The suction head of a packing robot picks up filled film bags, whose tops are uneven and creased. We need the soft seal between the head and the bag, 200 a year plus spares.

The head's underside is a flat face of 166 × 114 mm with 22 mm corners. From its middle a rigid rim stands down by 6 mm. The rim is 142 × 92 mm outside, with 13 mm corners, and a grid flush with it bears the film. The seal goes round this rim. It must close on the bag before the film reaches the grid, and then give way until it does. Vacuum is 0.5 bar. Expect dust, damp wiping and a touch against carton flaps now and then.

A creased bag needs a seal that follows it, so the lip is closed-cell EPDM foam. Air cannot leak through it, and it does not soak up water.

It is 12 mm thick, twice the rim's height. It therefore meets the bag 6 mm ahead of the grid and is squeezed to half when the film lies on it. The opening matches the rim, 142 × 92 mm, and the rim keeps the vacuum from drawing the foam inward.

Outside it measures 162 × 110 mm with 20 mm corners. That is 2 mm inside the head's edge all round, so carton flaps meet the rigid head first. The band is 10 mm wide at the ends and 9 along the sides, enough to glue on. A flat ring like this is die-cut from sheet, so spares are cheap.

CAD program (build123d, mm):

```python
"""Lip."""

from build123d import *

HEAD_L = 150
HEAD_W = 114
END_T = 8
SKIRT_CORNER = 22
LIP_T = 12
WINDOW = (138, 88)
WINDOW_R = 11
RIM_T = 2


def outline(points, radius=0):
    """A face with these corners, rounded."""
    turn = sum(a[0] * b[1] - b[0] * a[1] for a, b in zip(points, [*points[1:], points[0]]))
    with BuildSketch() as shape:
        Polygon(*points[::1 if turn > 0 else -1], align=None)
        if radius:
            fillet(shape.vertices(), radius)
    return shape.sketch.face()


def oblong(x0, x1, y0, y1, radius=0):
    return outline([(x0, y0), (x1, y0), (x1, y1), (x0, y1)], radius)


def bell_mouth(grown=0):
    length, width = WINDOW[0] / 2 + grown, WINDOW[1] / 2 + grown
    return oblong(-length, length, -width, width, WINDOW_R + grown)


def skirt_side(inset=0):
    length, width = HEAD_L / 2 + END_T - inset, HEAD_W / 2 - inset
    return oblong(-length, length, -width, width, SKIRT_CORNER - inset)


with BuildPart() as lip:
    extrude(skirt_side(2), LIP_T)
    extrude(bell_mouth(RIM_T), LIP_T, mode=Mode.SUBTRACT)

result = lip.part
```
